The 10 kV coil on each limb of a transformer is split into two packs with an oil duct between them, and this is the inner one. It holds 318 of the 636 turns and carries 67 A, at no more than 2.4 A/mm2. It is wound over sticks whose outer faces lie at 179 mm radius, bulging on one side, over the two copper bars of the low-voltage (LV) coil, to a flat 90 mm wide and 203 mm from the axis. The outer pack begins at 202 mm, and the duct must be at least 4 mm wide. Of the coil's height of 740 mm, 20 mm at each end must stay free of copper. The supply lead joins at the top, and the conductor must go on into the outer pack without a joint. Each turn has 16.5 V, in oil at 100 C. Output is 600 packs a year.

At 2.4 A/mm2, 67 A needs at least 28 mm2. Copper strip of 10.4 x 2.8 has 29.1, so it runs at 2.3.

The pack is 700 high. That takes about 65 turns side by side, so 318 turns make five layers. An odd number suits the connections: the winding starts at the top, where the lead is, and finishes at the bottom. With paper between the layers the pack is 18 thick, from 179 to 197, and leaves a 5 mm duct.

At the bottom the strip climbs slantwise across that duct to the outer pack. It does so on the side away from the bulge, and as one piece of copper, so no brazed joint lies buried there.

The pack follows the bulge at a constant thickness. Resin-dotted paper bonds the layers into a block that can be clamped from its ends.

The model, in OpenSCAD:

```openscad
// HV inner winding. Half the turns, in five layers: it starts at the top, and at the bottom its strip climbs across the duct to the outer pack.

$fn = 360;
eps = 0.01;

COIL_H = 740;
DUCT = 5;
CROSSOVER_ANGLE = 4;
HV_MARGIN = 20;
HV_COIL_H = COIL_H - 2 * HV_MARGIN;
CORE_TUBE = [132, 134];
LV_OUTER = [153, 167];
HV_INNER = [179, 197];
HV_OUTER = [202, 220];
HV_STRIP = [10.4, 2.8];
BAR_W = 80;
BAR_T = 12;

function polar(r, angle) = [r * cos(angle), r * sin(angle)];

// The outline at that radius, which bulges toward -x over one or two LV bars.
module coil_plan(r, bars) {
    // The round former under the bars, and the reach and half width of the flat over them.
    former = [CORE_TUBE[0], LV_OUTER[1]][bars - 1];
    reach = former + bars * BAR_T;
    flat = BAR_W / 2 + (bars - 1) * DUCT;
    hull() {
        circle(r);
        for (y = [-flat, flat])
            translate([-reach, y]) circle(r - former);
    }
}

module coil(radii, bars, h = COIL_H) {
    difference() {
        linear_extrude(h) coil_plan(radii[1], bars);
        translate([0, 0, -eps])
            linear_extrude(h + 2 * eps) coil_plan(radii[0], bars);
    }
}

wide = HV_STRIP[0];
thick = HV_STRIP[1];
a = 2 * CROSSOVER_ANGLE;

union() {
    linear_extrude(wide)
        intersection() {
            polygon([
                polar(HV_INNER[1] - 2 * thick, -a),
                polar(HV_INNER[1] - thick, -a),
                polar(HV_OUTER[0] + 2 * thick, a),
                polar(HV_OUTER[0] + thick, a)
            ]);
            circle(HV_OUTER[0]);
        }
    coil(HV_INNER, 2, HV_COIL_H);
}
```
